Each of the two end drawers of a writing desk in the manner of the 1920s is opened by one round knob in the middle of its front. The front is mahogany, 127 wide, 134 high and 18 thick.

A 4 × 35 countersunk wood screw comes through the front from inside, its head flush with the inner face, so 17 mm of it is left for the knob. Thumb and two fingers must get a hold behind it. Normal pull is 25 N; a jerk can reach 100 N and may come from the side. The desk's legs are turned, with beads and hollows, and the knob should look as if it belongs to them. It is handled daily, in heated rooms. We need 200 a year.

To go with the legs and the drawer front, it is turned in mahogany, from dowel, with the grain along its axis. At 200 a year that is one chucking on the lathe: the base faces the tailstock, so the pilot hole is drilled in the same hold, and the knob is parted off at its rounded end, which is then sanded.

A foot 20 across sits on the drawer front. Above it a neck of 13 leads to a bead 26 across, whose round underside stands 9 to 16 mm off the drawer front, so the fingertips get behind it. The hollows are rounded to 2.5, as a round-nosed tool leaves them. The whole knob is 25 high.

The neck is the weak place. A sideways jerk of 100 N on the bead, about 10 above the neck, gives 1,000/216 = 4.6 MPa, which mahogany takes easily along its grain. The pilot hole is 2.8 wide and 18 deep, 1 more than the screw needs, and leaves 7 of wood under the rounded end. The screw therefore runs through the neck and into the bead, and holds both.

The model, in FreeCAD:

```python
"""Knob."""

import math

import FreeCAD as App
import Part
from FreeCAD import Vector

QUIRK_R = 2.5
KNOB_CORE, KNOB_BEADS = [(20, 0, 0), (20, 3, 1.5), (13, 4, 0), (13, 16, 0), (9, 25, 3)], [(26, 16, 14)]
PILOT = {3: 2.1, 3.5: 2.5, 4: 2.8}
PILOT_DEPTH = 18


def toward(center, r, target):
    """Point of a circle on the side of the target."""
    return center + (target - center).normalize() * r


# Corners of the core's half section, as (radius, height)
foot, rim, neck, shoulder, tip = [Vector(d / 2, 0, z) for d, z, _ in KNOB_CORE]
rim_r, tip_r = KNOB_CORE[1][2], KNOB_CORE[4][2]

# Round end of the bead
bead_d, bead_z, bead_t = KNOB_BEADS[0]
bead_r = bead_t / 2
bead_c = Vector(bead_d / 2 - bead_r, 0, bead_z)

# Rounded rim, and the hollow between its slope and the neck
slope = Vector(neck.z - rim.z, 0, rim.x - neck.x).normalize()
rim_x = rim.x - rim_r
rim_c = Vector(rim_x, 0, neck.z + (-rim_r - (rim_x - neck.x) * slope.x) / slope.z)
hollow_x = neck.x + QUIRK_R
low_c = Vector(hollow_x, 0, neck.z + (QUIRK_R - (hollow_x - neck.x) * slope.x) / slope.z)

# Hollow between the neck and the bead
reach = bead_r + QUIRK_R
high_c = Vector(hollow_x, 0, bead_z - math.sqrt(reach**2 - (hollow_x - bead_c.x) ** 2))
bead_corner = Vector(neck.x, 0, bead_z - math.sqrt(bead_r**2 - (neck.x - bead_c.x) ** 2))

# Rounded tip
taper = Vector(tip.z - shoulder.z, 0, shoulder.x - tip.x).normalize()
tip_c = Vector(tip.x + (-tip_r + tip_r * taper.z) / taper.x, 0, tip.z - tip_r)

# Hollow between the bead and the tip
span = (bead_c - tip_c).Length
u = (bead_c - tip_c).normalize()
a = ((tip_r + QUIRK_R) ** 2 - reach**2 + span**2) / (2 * span)
h = math.sqrt((tip_r + QUIRK_R) ** 2 - a**2)
top_c = tip_c + u * a + Vector(-u.z, 0, u.x) * h

# Half section of turned work: beads on a core, with the hollows between them rounded.
p0 = Vector(0, 0, foot.z)
p1 = Vector(rim.x, 0, rim_c.z)
p2 = rim_c + slope * rim_r
p3 = low_c - slope * QUIRK_R
p4 = Vector(neck.x, 0, low_c.z)
p5 = Vector(neck.x, 0, high_c.z)
p6 = toward(high_c, QUIRK_R, bead_c)
p7 = toward(bead_c, bead_r, top_c)
p8 = toward(top_c, QUIRK_R, tip_c)
p9 = Vector(tip_c.x, 0, tip.z)
p10 = Vector(0, 0, tip.z)
section = [
    Part.LineSegment(p0, foot),
    Part.LineSegment(foot, p1),
    Part.Arc(p1, toward(rim_c, rim_r, rim), p2),
    Part.LineSegment(p2, p3),
    Part.Arc(p3, toward(low_c, QUIRK_R, neck), p4),
    Part.LineSegment(p4, p5),
    Part.Arc(p5, toward(high_c, QUIRK_R, bead_corner), p6),
    Part.Arc(p6, Vector(bead_d / 2, 0, bead_z), p7),
    Part.Arc(p7, toward(top_c, QUIRK_R, (bead_c + tip_c) * 0.5), p8),
    Part.Arc(p8, toward(tip_c, tip_r, tip), p9),
    Part.LineSegment(p9, p10),
    Part.LineSegment(p10, p0),
]
face = Part.Face(Part.Wire([curve.toShape() for curve in section]))
result = face.revolve(Vector(0, 0, 0), Vector(0, 0, 1), 360)

# Pilot hole from below
result = result.cut(Part.makeCylinder(PILOT[4] / 2, PILOT_DEPTH))

Part.show(result)
```
